- Carries welding-fixture tooling and presses car body sheets down.
- Datum: the pivot's axis; x toward the tip, y toward the arm's back, z along the pivot.
- Tooling face at y = 15: 7 mm holes at x = 70 and 90, 6 H7 holes at x = 80 and 100, all at z = 0.
- It sits on two 16 mm squares of the pivot shaft, z = ±17 to ±27, corners on the x and y axes. Separate caps close on them from -y, each with two M6 screws at x = ±14.5.
- The clamp's head stands between, up to 33.2 mm thick and reaching 66.4 mm from the pivot where the arm sweeps. The arm starts square to the clamp's length and swings 135° past the nose. Behind the pivot, from 24.5 mm on, the clamp is 48 mm thick.
- Overall thickness: 60 mm at most.
- Torque at the pivot: 380 N m, with the force up to 200 mm out.
- Weld spatter; 1,500 a year.

The arm has to straddle the head, so it is a fork: two legs of 9 mm with 36 mm between them, 54 mm in all. The space between them is cast to a 67.5 mm radius and passes the nose's farthest point with 1.1 mm to spare.

From solid this would start as a 1.8 kg block and end near 0.4 kg. An investment casting in 42CrMo4 gives the fork directly. It is hardened and tempered to 32 HRC first, as quenching would warp finished notches and 6 H7 holes. Then only the feet, notches, tooling face and holes are machined, and the arm is blackened.

The bar is 20 mm high. Both legs together see at most 380,000 / (2 x 9 x 20² / 6) = 317 MPa. The 16 mm tongue is weakest at the 7 mm hole at x = 90: 1,900 N x 110 mm on 9 x 20 mm gives 348 MPa. The back is bevelled at 45° to clear the thick body at full opening. V-notches seat on the squares' upper faces, and the feet stop 0.5 mm short of the axis, so the caps can pull tight.

CAD program (build123d, mm):

```python
"""Arm."""

from collections import namedtuple
from math import acos, copysign, dist, radians, sqrt, tan
from build123d import *

Thread = namedtuple("Thread", "d pitch core depth drilled")
MID = 27                    # half the shaft's length, and half the fork's width
LEAD_IN = 0.3
DOWEL_D = 6
SQUARE = 16
ARM_L, ARM_OFFSET, ARM_TOP = 105, 15, 35
SHOULDER_X, SHOULDER_R, TONGUE_W = 73.5, 3, 16
TONGUE_X, TONGUE_R = 76, 5
FORK_R, FORK_HALF, FORK_FILLET = 67.5, 18, 3                        # the cast room between the legs, in which the head swings
LEG_HALF, LEG_T, FOOT_TOP, SPLIT = 19.5, 10, 14, 0.5                # the feet are milled inside, 0.1 clear of the shaft's shoulders
NOTCH, NOTCH_R = SQUARE / sqrt(2), 2
ARM_BACK = [(2, ARM_TOP, 3), (-LEG_HALF, 13.5, 5)]
THROAT_R = 8
ARM_SCREW_X, LEG_Z = 14.5, MID - LEG_T / 2
ARM_THREAD = Thread(6, 1, 5, 9, 11)
ARM_SCREW_HOLES, ARM_DOWEL_HOLES, ARM_HOLE_D = [70, 90], [80, 100], 7    # size 40 arm pattern


def rounded(corners):
    """A closed outline from corners (x, y) or (x, y, fillet): nodes (x, y, r), each reached by a line (r = 0) or an arc (r > 0 turns left)."""
    nodes = []
    for k, corner in enumerate(corners):
        here, r = Vector(corner[:2]), corner[2] if len(corner) > 2 else 0
        back, on = ((Vector(corners[i % len(corners)][:2]) - here).normalized() for i in (k - 1, k + 1))
        reach = r / tan(acos(back.dot(on)) / 2) if r else 0
        for point, radius in ((here + back * reach, 0), (here + on * reach, copysign(r, on.cross(back).Z))):
            if not nodes or dist(nodes[-1][:2], (point.X, point.Y)) > 1e-6:
                nodes.append((point.X, point.Y, radius))
    return nodes


def outline(corners, plane=Plane.XY):
    """The face inside such an outline."""
    nodes = rounded(corners)
    with BuildLine(mode=Mode.PRIVATE) as rim:
        for a, (x, y, r) in zip(nodes[-1:] + nodes, nodes):
            RadiusArc(a[:2], (x, y), -r) if r else Line(a[:2], (x, y))
    return plane * Face(Wire(rim.edges()))


def turned(profile):
    """Adds the body of a profile (radius, z) about z."""
    revolve(outline(profile, Plane.XZ), Axis.Z)


def bore(places, way, d, depth, point=False, lead_in=0):
    """Cuts holes from their mouths along way, with a flat floor or a 118 degree drill point."""
    r = d / 2
    mouth = [(r + lead_in, 0), (r, lead_in)] if lead_in else [(r, 0)]
    half = [(0, 0), *mouth, (r, depth), (0, depth + (r / tan(radians(59)) if point else 0))]
    for place in places:
        revolve(Plane(place, z_dir=way) * outline(half, Plane.XZ), Axis(place, way), mode=Mode.SUBTRACT)


def tap(places, way, thread, point=True, lead_in=0):
    bore(places, way, thread.core, thread.drilled, point)
    bore(places, way, thread.d, thread.depth, lead_in=lead_in)


def diamond(half, r=0):
    return [(half, 0), (0, half, r), (-half, 0), (0, -half, r)]


def arm_blank(stock=0):
    """The fork without notches and holes, with stock inside its feet."""
    side = [(-LEG_HALF, SPLIT), (LEG_HALF, SPLIT), (LEG_HALF, ARM_OFFSET, THROAT_R), (ARM_L, ARM_OFFSET), (ARM_L, ARM_TOP), *ARM_BACK]
    leg = [(ARM_L + 1, TONGUE_W / 2, 0), (TONGUE_X, TONGUE_W / 2, TONGUE_R), (SHOULDER_X, MID, SHOULDER_R), (-LEG_HALF - 1, MID, 0)]
    with BuildPart() as room:
        turned([(0, -FORK_HALF), (FORK_R, -FORK_HALF, FORK_FILLET), (FORK_R, FORK_HALF, FORK_FILLET), (0, FORK_HALF)])
        with Locations((0, 0, -LEG_Z), (0, 0, LEG_Z)):
            Box(2 * (LEG_HALF + THROAT_R), 2 * FOOT_TOP, LEG_T + 2 * stock, mode=Mode.SUBTRACT)
    with BuildPart() as blank:
        extrude(outline(side), MID + 1, both=True)
        extrude(outline(leg + [(x, -z, r) for x, z, r in reversed(leg)], Plane.XZ), 2 * ARM_TOP, both=True, mode=Mode.INTERSECT)
        add(room.part, mode=Mode.SUBTRACT)
    return blank.part


with BuildPart() as arm:
    add(arm_blank())
    extrude(outline(diamond(NOTCH, NOTCH_R)), MID, both=True, mode=Mode.SUBTRACT)
    tap([(a * ARM_SCREW_X, SPLIT, b * LEG_Z) for a in (-1, 1) for b in (-1, 1)], (0, 1, 0), ARM_THREAD)
    bore([(x, ARM_OFFSET, 0) for x in ARM_SCREW_HOLES], (0, 1, 0), ARM_HOLE_D, ARM_TOP)
    bore([(x, ARM_OFFSET, 0) for x in ARM_DOWEL_HOLES], (0, 1, 0), DOWEL_D, ARM_TOP, lead_in=LEAD_IN)

result = arm.part
```
